Design the loose half of a split clamp that holds a still shaft against 17 N m. The datum is the shaft's axis, with heights from the face of a housing that turns beside the clamp.

- Shaft: 15 mm steel. Its keyway is 6.45 mm wide, with its floor 4.6 mm from the axis, and is open from 3 mm height outward. The shaft must be settable 10 degrees either way and no further.
- Fixed half: its split face lies 0.3 mm behind the axis. It has holes for two M5 cap screws, 15 mm to each side of the axis and 7.6 mm high. The screws reach 9 mm past the axis.
- The housing has a 2 mm high boss, 43 mm across. A dial with a pointer line, 17 mm across, has its underside at 16.7 mm.

The cap goes on from the front, between boss and dial. Stay within 22 mm of the axis. A fitter reads the setting here. 1,000 a year.

Between boss and dial there are 14.7 mm. The cap takes 14, from 2.5 to 16.5 mm, and slides in from the front. It is half a disc of 20.5 mm radius, milled from 7075-T6 because the screws' threads are cut in the cap itself.

The split face stands 0.3 mm off the axis, so 0.6 mm stays open and the screws press on the shaft alone. At 7 kN each they hold 2 × 0.15 × 14 kN × 7.5 mm = 31.5 N m. The M5 threads get 8.7 mm of engagement.

A 3.98 mm hole at 7.6 mm height grips a 4 mm hardened pin. The pin's tip stands in the keyway and stops the setting at 10 degrees each way.

Three marks, 10 degrees apart and 0.3 mm deep, show low, standard and high. They begin 10.5 mm from the axis, clear of the dial. The outer rim has a 1.5 mm chamfer.

CAD program (build123d, mm):

```python
"""Clamp cap."""

from build123d import *

SEAT = 0.02  # the hole's diameter under that of the pin that it grips
EYE_R = 20.5
EYE_IN = 2.5
EYE_OUT = 16.5
EYE_EDGE = 1.5
SPLIT = 0.6
CLAMP_SCREW_Z = 15
CLAMP_SCREW_OUT = 7.6
ZONE, ZONE_MARK, MARK_W, MARK_DEEP = 10, (11, 17), 1, 0.3
ZONE_PIN = (4, 12)
ZONE_PIN_Z = 7.6
OUTER_BEARING = (15, 28, 7)
FORWARD = Rot(Y=90)

with BuildPart() as cap:
    with BuildSketch(Plane.XY.offset(EYE_IN)):
        Circle(EYE_R)
        split(bisect_by=Plane.YZ.offset(SPLIT / 2))
    extrude(amount=EYE_OUT - EYE_IN)
    chamfer(cap.edges().group_by(Axis.Z)[-1].filter_by(GeomType.CIRCLE), EYE_EDGE)
    Cylinder(OUTER_BEARING[0] / 2, 2 * EYE_OUT, mode=Mode.SUBTRACT)
    with Locations(Pos(Z=ZONE_PIN_Z) * FORWARD):
        Cylinder((ZONE_PIN[0] - SEAT) / 2, 2 * EYE_R, mode=Mode.SUBTRACT)
    with Locations(*[Pos(0, way * CLAMP_SCREW_Z, CLAMP_SCREW_OUT) * FORWARD for way in (-1, 1)]):
        Cylinder(5 / 2, 2 * EYE_R, mode=Mode.SUBTRACT)
    with BuildSketch(Plane.XY.offset(EYE_OUT)):  # marks of the low, standard and high zone
        with PolarLocations(sum(ZONE_MARK) / 2, 3, -ZONE, 2 * ZONE, endpoint=True):
            SlotCenterToCenter(ZONE_MARK[1] - ZONE_MARK[0], MARK_W)
    extrude(amount=-MARK_DEEP, mode=Mode.SUBTRACT)

result = cap.part
```
